This fitting joins a robot's upper arm, an aluminium tube of 140 mm with 4 mm walls, to the shoulder joint on the same axis. The joint's body is 198 mm across and its face 194 mm. It has a centring recess of 164 mm, 5 mm deep, sixteen M6 threads 13 mm deep on a 178 mm circle, and a 6 mm dowel at 11.25° on that circle that stands out 7 mm. With the arm stretched level, the joint carries 680 N m. The arm's wires run through the middle. The tube stays on for good, but the joint must come off with hand tools. The fitting is in plain view indoors, and 200 are needed a year.

A bolt circle wider than the tube calls for a flared ring. I turn it from 6061 hollow bar, which welds to the tube and leaves the middle open for wires.

The flange is 198 mm across, like the joint's body, and 14 mm thick. A 163.9 mm pilot, 4 mm long, centres it without reaching the recess's floor. The screw heads sink 5 mm into counterbores, which leaves 9 mm under them. Sixteen screws share the moment: 4 × 680 / (16 × 0.178) = 955 N on the worst. An 8 mm deep hole takes the dowel.

From there the outside narrows to 140 mm and runs into the tube's line through a 40 mm radius, which eases the force into the tube. The weld lies 50 mm from the face, where 680 N m gives 12 MPa in the tube. A 12 mm spigot inside the tube lines it up for welding.

The part in OpenSCAD (millimetres):

```openscad
// Upper arm root. The flared flange that is bolted to the shoulder.

$fn = 96;
eps = 0.01;

SPIGOT_PLAY = 0.1;
WELD_PLAY = 0.3;
DOWEL_PLAY = 0.02;
CLEAR_6 = 6.6;

SHOULDER_D = 198;
FLANGE_T = 14;
FLANGE_CIRCLE = 178;
FLANGE_SCREWS = 16;
ROOT_DOWEL = [6, 16];  // size, length
ROOT_DOWEL_IN = 9;
UPPER_D = 140;
TUBE_WALL = 4;
TUBE_SPIGOT = 12;
ROOT_H = 50;

pilot = FLANGE_CIRCLE - 14 - SPIGOT_PLAY;
inside = UPPER_D - 2 * TUBE_WALL - WELD_PLAY;
bore = UPPER_D - 16;

function unit(v) = v / norm(v);

// Points of an arc of radius r that rounds the corner p; u and v point along its edges.
function arc(p, u, v, r, steps = 12) =
    let (half = acos(u * v) / 2,
         centre = p + unit(u + v) * r / sin(half),
         from = p + u * r / tan(half) - centre,
         start = atan2(from.y, from.x),
         turn = sign(u.y * v.x - u.x * v.y) * (180 - 2 * half))
    [for (k = [0 : steps])
        centre + r * [cos(start + turn * k / steps), sin(start + turn * k / steps)]];

function corner(p, u, v, size) =
    size > 0 ? [p + u * size, p + v * size] : arc(p, u, v, -size);

// A closed outline through points (u, v); a third number is a chamfer there or, if negative, a radius.
module outline(points) {
    n = len(points);
    xy = [for (p = points) [p[0], p[1]]];
    polygon([for (i = [0 : n - 1])
        let (p = xy[i],
             u = unit(xy[(i + n - 1) % n] - p),
             v = unit(xy[(i + 1) % n] - p))
        each len(points[i]) == 3 ? corner(p, u, v, points[i][2]) : [p]]);
}

// Revolves a half section of (diameter, z) points about the z axis.
module turned(points)
    rotate_extrude($fn = 180)
        outline([for (p = points)
            len(p) == 3 ? [p[0] / 2, p[1], p[2]] : [p[0] / 2, p[1]]]);

// Places on a bolt circle.
module circle_of(d, count, z = 0, start = 0)
    for (k = [0 : count - 1])
        rotate([0, 0, start + 360 * k / count])
            translate([d / 2, 0, z])
                children();

// A dowel's hole of this depth, with the drill's run-out and point beyond it.
module reamed_blind(d, depth) {
    core = d / 2 - 0.1;
    rotate_extrude()
        polygon([[0, -eps], [d / 2, -eps], [d / 2, depth], [core, depth],
                 [core, depth + 1], [0, depth + 1 + 0.6 * core]]);
}

difference() {
    turned([
        [pilot - 14, -4],
        [pilot, -4, 0.8],
        [pilot, 0],
        [SHOULDER_D, 0, 0.5],
        [SHOULDER_D, FLANGE_T, -2],
        [FLANGE_CIRCLE - 14, FLANGE_T],
        [UPPER_D, FLANGE_T + 16, -40],
        [UPPER_D, ROOT_H],
        [inside, ROOT_H],
        [inside, ROOT_H + TUBE_SPIGOT, 1],
        [bore, ROOT_H + TUBE_SPIGOT, 0.5],
        [bore, FLANGE_T + 12]
    ]);

    circle_of(FLANGE_CIRCLE, FLANGE_SCREWS) {
        translate([0, 0, -eps])
            cylinder(d = CLEAR_6, h = FLANGE_T + 2 * eps);
        translate([0, 0, FLANGE_T - 5])
            cylinder(d = 11, h = 5 + eps);
    }

    circle_of(FLANGE_CIRCLE, 1, 0, 180 / FLANGE_SCREWS)
        reamed_blind(ROOT_DOWEL[0] + DOWEL_PLAY, ROOT_DOWEL[1] - ROOT_DOWEL_IN + 1);
}
```
